- Function: the moving work table of a dispensing robot. Users bolt fixtures to it with M4 screws, anywhere over about 160 x 160 mm.
- Datum: centre of the underside; x right, y to the rear.
- Below: a saddle, 68 x 76 mm, with M4 threads at (±29, ±32.5) and two 4 mm dowels at (±29.5, 22), standing 5 mm proud. It is open in the middle and carries the table on two walls, 9 mm wide, along its sides.
- Between these walls runs a fixed cover strip, 48 mm wide, 6 mm under the table and 3.5 mm at the strip's rear end.
- A cable chain's bracket is pulled up against the underside by M3 x 10 screws at (103, 67) and (103, 75).
- On top: a touch pad, 42 x 28 x 7, at (87, 108), with M3 screws 30 mm apart and a lead leaving downwards; a removable disc, 37.85 across and 7 thick with an O-ring, at (27, 105); a fence, in three 5 mm holes at (29, 74), (55, 74) and (81, 74).
- The next table's centre line is at x = −226.
- Load 5 kg, also at the middle of a side edge; it shouldn't sag over 0.02 mm there.
- Adhesive, scraping, frequent refixing.
- 150 a year.

Users will scrape adhesive off this plate and refit fixtures for years, so it is milled aluminium with a hard-anodised surface.

At 218 mm wide it leaves 8 mm to an equal neighbour. The edge overhangs the middle of the saddle's wall by 79.5 mm, and the plate also bends between the two walls, over 59 mm. With 50 N there, a strip as wide as the saddle, 76 mm, sags 50 × 79.5² × (79.5 + 59) / (3 × 69,000 × 10,900) = 0.019 mm at 12 mm thickness. That is only just inside 0.02 mm, so the plate must not get thinner.

Thirty-five M4 holes at 35 mm pitch span 175 x 175 mm. One place in the grid stays empty, beside the disc.

Twenty-four of these holes go right through, but the eleven at x = ±17.5 pass over the fixed cover strip. A fixture screw that stuck out more than 3.5 mm below could strike the strip's end: in a through hole, an M4 x 25 with a 5 mm fixture would stick out 8 mm. So these eleven are blind holes, drilled 9.5 mm deep from the top and tapped 7 mm deep. A screw may reach 7 mm into them, which is an M4 x 12 with a 5 mm fixture; a longer one bottoms before it clamps.

Disc and pad sit in 4 mm deep seats at the rear, partly on lugs and outside the 160 mm field. A hole under the disc lets a pin push it out; another takes the pad's lead. The chain's screws are sunk to leave 5 mm under their heads, so M3 x 10 reaches 5 mm into the bracket.

CAD program (build123d, mm):

```python
"""Right table."""

import math
from build123d import *

RIGHT = (1, 0, 0)
BACK = (0, 1, 0)
DOWN = (0, 0, -1)
UP = (0, 0, 1)


def both(v):
    return (-v, v)


def grid(xs, ys, zs):
    """Every point that these coordinates make."""
    xs, ys, zs = ([v] if isinstance(v, (int, float)) else v for v in (xs, ys, zs))
    return [(x, y, z) for x in xs for y in ys for z in zs]


def row(first, pitch, count):
    return [first + k * pitch for k in range(count)]


def shifted(points, x=0, y=0, z=0):
    return [(p[0] + x, p[1] + y, p[2] + z) for p in points]


SHEET = 1.52
DECK_T = 1.9
CLEAR = {3: 3.4, 4: 4.5, 5: 5.5, 6: 6.6, 8: 9, 10: 11}
COUNTERBORE = {3: 6.5, 4: 8, 5: 10, 6: 11, 8: 14.5}
DOWEL_SLIP = 4.02
LEAD_IN = 0.5
FOOT_H = 10
POST_H = 88
BED_T = 12.5
SPACER_H = 16
FLOOR_Z = FOOT_H + SHEET
BED_TOP = FLOOR_Z + POST_H + BED_T
LEDGE_Z = BED_TOP + SPACER_H
DECK_Z = LEDGE_Z + DECK_T
TABLE_Y, TABLE = 292, (218, 222, 12)
TABLE_SCREWS, TABLE_DOWELS = grid(both(29), both(32.5), 0), grid(both(29.5), 22, 0)
FIXTURE_GRID, FENCE_X, FENCE_Y = row(-87.5, 35, 6), row(29, 26, 3), 74
STRIP_HALF, BLIND_THREAD, BLIND_DRILL = 24, 7, (3.3, 9.5)  # half the cover strip's width; thread's depth; drill's diameter and depth
DISC_AT = (27, 105)
DISC_D = 38
SEAT_DEPTH = 4
PAD_AT = (87, 108)
PAD = (42, 28, 7)
PAD_HOLES = grid(both(15), 0, 0)
Y_CHAIN = dict(radius=31.5, thick=12, wide=22, pitch=16, fixed=240, moving=40, bays=[(-9.5, 9.5)])
Y_CHAIN_AT, CHAIN_END = (147.5, 315, DECK_Z + 0.5), 16  # middle of the chain's loop: x from the table's centre line, y and z in the machine
CHAIN_LUG = 13
TOW_GRIP = 5


def facing(point, way, across=None):
    """The plane at a point whose normal is way."""
    return Plane(tuple(point), across or (BACK if abs(tuple(way)[0]) > 0.9 else RIGHT), tuple(way))


def block(xs, ys, zs, r=0, axis=2, mode=Mode.ADD):
    """A rectangle extruded between limits; its corners about the axis (0, 1, 2) have the radius r."""
    spans = [sorted(s) for s in (xs, ys, zs)]
    start = [s[0] if k == axis else sum(s) / 2 for k, s in enumerate(spans)]
    length, wide, high = (spans[(axis + k) % 3][1] - spans[(axis + k) % 3][0] for k in range(3))
    ways = (RIGHT, BACK, UP)
    with BuildSketch(facing(start, ways[axis], ways[(axis + 1) % 3])) as outline:
        RectangleRounded(wide, high, r) if r else Rectangle(wide, high)
    extrude(outline.sketch, length, mode=mode)


def pocket(xs, ys, zs, r=0, axis=2):
    block(xs, ys, zs, r, axis, Mode.SUBTRACT)


def prism(plane, corners, span, mode=Mode.ADD):
    """An outline extruded along the plane's normal; a third number rounds that corner."""
    with BuildSketch(plane.offset(min(span))) as outline:
        Polygon(*[c[:2] for c in corners], align=None)
        for c in corners:
            if len(c) > 2:
                fillet(outline.vertices().sort_by_distance((c[0], c[1], 0))[0], c[2])
    extrude(outline.sketch, max(span) - min(span), dir=plane.z_dir, mode=mode)


def rods(points, way, d, length, mode=Mode.ADD):
    with Locations(*[facing(p, way) for p in points]):
        Cylinder(d / 2, length, align=(Align.CENTER, Align.CENTER, Align.MIN), mode=mode)


def holes(points, way, d, depth):
    rods(points, way, d, depth, Mode.SUBTRACT)


def sinks(points, way, outer, inner):
    """90 degree countersinks."""
    with Locations(*[facing(p, way) for p in points]):
        Cone(outer / 2, inner / 2, (outer - inner) / 2, align=(Align.CENTER, Align.CENTER, Align.MIN), mode=Mode.SUBTRACT)


def counterbored(points, way, m, depth, head):
    holes(points, way, CLEAR[m], depth)
    holes(points, way, COUNTERBORE[m], head)


def seats(points, way, d, depth):
    """Bored or reamed holes with a lead-in."""
    holes(points, way, d, depth)
    sinks(points, way, d + 2 * LEAD_IN, d)


def mirrored(points, side):
    return [(side * x, y, z) for x, y, z in points]


TOW_AT = (Y_CHAIN_AT[0] - Y_CHAIN["radius"], Y_CHAIN_AT[1] + Y_CHAIN["moving"] + CHAIN_END / 2 - TABLE_Y, 0)
TOW_SCREWS = shifted(grid(-CHAIN_LUG, both(4), 0), *TOW_AT)
side = 1

w, d, t = TABLE
disc_x, pad_x = side * DISC_AT[0], side * PAD_AT[0]
lug, pad_edge, rear = DISC_D / 2 + 2, PAD_AT[0] - PAD[0] / 2 - 1, PAD_AT[1] + PAD[1] / 2
outline = [(-w / 2, -d / 2), (w / 2, -d / 2), (w / 2, rear), (pad_edge, rear), (pad_edge, d / 2, 4), (DISC_AT[0] + lug, d / 2, 4),
           (DISC_AT[0] + lug, DISC_AT[1] + lug, 10), (DISC_AT[0] - lug, DISC_AT[1] + lug, 10), (DISC_AT[0] - lug, d / 2, 4), (-w / 2, d / 2)]
with BuildPart() as plate:
    prism(Plane.XY, [(side * c[0], *c[1:]) for c in outline], (0, t))
    pocket((side * (pad_edge - 0.5), side * w), (PAD_AT[1] - PAD[1] / 2 - 0.3, d), (t - SEAT_DEPTH, t), 4)
    seats([(disc_x, DISC_AT[1], t)], DOWN, DISC_D, SEAT_DEPTH)
    fixture = [p for p in grid(FIXTURE_GRID, FIXTURE_GRID, 0) if math.dist(p[:2], (disc_x, DISC_AT[1])) > lug + 2]
    over_strip = [p for p in fixture if abs(p[0]) < STRIP_HALF]
    holes([p for p in fixture if p not in over_strip], UP, 4, t)
    holes(shifted(over_strip, z=t), DOWN, 4, BLIND_THREAD)  # blind, so that no fixture screw reaches the cover strip
    holes(shifted(over_strip, z=t), DOWN, *BLIND_DRILL)
    holes(mirrored(grid(FENCE_X, FENCE_Y, 0), side), UP, 5, t)
    counterbored(shifted(TABLE_SCREWS, z=t), DOWN, 4, t, 5)
    seats(TABLE_DOWELS, UP, DOWEL_SLIP, 8)
    counterbored(shifted(mirrored(TOW_SCREWS, side), z=t), DOWN, 3, t, t - TOW_GRIP)
    holes(shifted(PAD_HOLES, pad_x, PAD_AT[1]), UP, 3, t)
    holes([(pad_x, PAD_AT[1], 0), (disc_x, DISC_AT[1], 0)], UP, CLEAR[6], t)  # for the pad's lead, and to push the disc out

result = plate.part
```
